- One of 12 coils of a 2 kW servo motor, wound on its own tooth; four in series make a phase. 240,000 a year.
- Current: 9.6 A continuous, 29 A for short peaks.
- Voltage: one turn yields about 0.48 V at 2,000 r/min. A phase may induce 70 V at most.
- Tooth with its paper: 15.5 mm wide. With its end caps it is 48.2 mm long, and the caps' edges are rounded.
- Radial room: 56.2 to 71.2 mm from the motor axis, between two cheeks.
- Sideways room: to a plane through the axis, 15 degrees from the tooth's middle, less 0.25 mm of paper.
- Both wire ends leave at the same end, through a 1.6 mm board that lies 14.5 mm beyond the 40 mm stack. The coil stays under that board.
- Class F winding, varnished.

Four coils may induce 70 V, so each has 70/(4 × 0.48) = 36 whole turns.

Enamelled copper of 1.5 mm, 1.58 mm over the enamel, carries 9.6/1.77 = 5.4 A/mm² continuously. It is wound straight onto the insulated tooth, because the cheeks would not let a finished coil slip on.

The slot narrows toward the bore, so the turns lie in six layers that step back from the shoe. Each run along the tooth moves on by half a pitch, 0.8 mm. The first layer has 17 runs, the fifth 12, and the last only 3, close to the yoke. The nearest turn keeps about 0.4 mm from the paper at the slot's middle.

The winding starts beside the shoe, where the later layers leave the first lead free, and finishes outside by the yoke. Both ends run straight to 17.1 mm beyond the stack, 1 mm through the board, for soldering. The outermost turn is 13.7 mm high, under the board's 14.5 mm.

The part in CadQuery (millimetres):

```python
"""Stator coil."""

from math import radians, tan
import cadquery as cq

SHEET = 0.5
LAYERS = 80
TOOTH_W = 15
TOOTH_FROM = 56.2
TOOTH_TO = 71.2
LINER = 0.25
LINER_OVER = 2.5
CHEEKS_H = (11.5, 14.5)
WIRE = 1.58
WIRE_PITCH = 1.6
COIL_R = 1.6
COIL_LAYERS = ((16, 0), (1, 14), (13, 0), (1, 12), (11, 0), (1, 3))  # first and last run, in half pitches from the yoke: 36 turns, 44% of the slot in copper
LINKS_T = 1.6
TIP_L = 1
STACK = LAYERS * SHEET
COIL_LEAD = CHEEKS_H[1] + LINKS_T + TIP_L


def coil_runs():
    """The wire's runs along the tooth in winding order, as (half pitches from the yoke, layer). The layers step back as the slot narrows, and leave the first lead free."""
    return [(step, layer) for layer, (first, last) in enumerate(COIL_LAYERS) for step in (range(first, last + 1) if first < last else range(first, last - 1, -1))]


def coil_place(step, layer):
    """Even runs rise on the +y side of the tooth, and odd ones come down on the other."""
    x = (TOOTH_FROM + TOOTH_TO + (COIL_LAYERS[0][0] / 2 - step) * WIRE_PITCH) / 2
    return x, (-1) ** step * (TOOTH_W / 2 + LINER + WIRE / 2 + layer * WIRE_PITCH)


def coil_straights():
    """The straight lengths of the wire's centre line, along the tooth and across its ends, and the radius of each bend between them."""
    runs, over = coil_runs(), lambda layer: COIL_R + WIRE / 2 + layer * WIRE_PITCH
    straights, radii, start = [], [], -COIL_LEAD
    for run, following in zip(runs, runs[1:]):
        (x0, y0), (x1, y1), r0, r1, way = coil_place(*run), coil_place(*following), over(run[1]), over(following[1]), (-1) ** run[0]
        z = STACK / 2 + way * (STACK / 2 + LINER_OVER + r1)
        straights += [((x0, y0, start), (x0, y0, z - way * r0)), (((x0 + x1) / 2, y0 - way * r0, z), ((x0 + x1) / 2, y1 + way * r1, z))]
        radii, start = radii + [r0, r1], z - way * r1
    return straights + [((x1, y1, start), (x1, y1, -COIL_LEAD))], radii


(straights, radii), handle = coil_straights(), 4 / 3 * tan(radians(90 / 4))
lines = [cq.Edge.makeLine(cq.Vector(*a), cq.Vector(*b)) for a, b in straights]
edges = lines[:1]
for a, b, r in zip(lines, lines[1:], radii):  # quarter turns, each of which carries the wire on by a quarter pitch
    p, q = a.endPoint(), b.startPoint()
    bend = cq.Edge.makeBezier([p, p + a.tangentAt(1) * (handle * r), q - b.tangentAt(0) * (handle * r), q])
    edges += [bend, b]
path = cq.Wire.assembleEdges(edges)

coil = (
    cq.Workplane("XY", origin=straights[0][0])
    .circle(WIRE / 2)
    .sweep(cq.Workplane(obj=path), transition="transformed")
)

result = coil
```
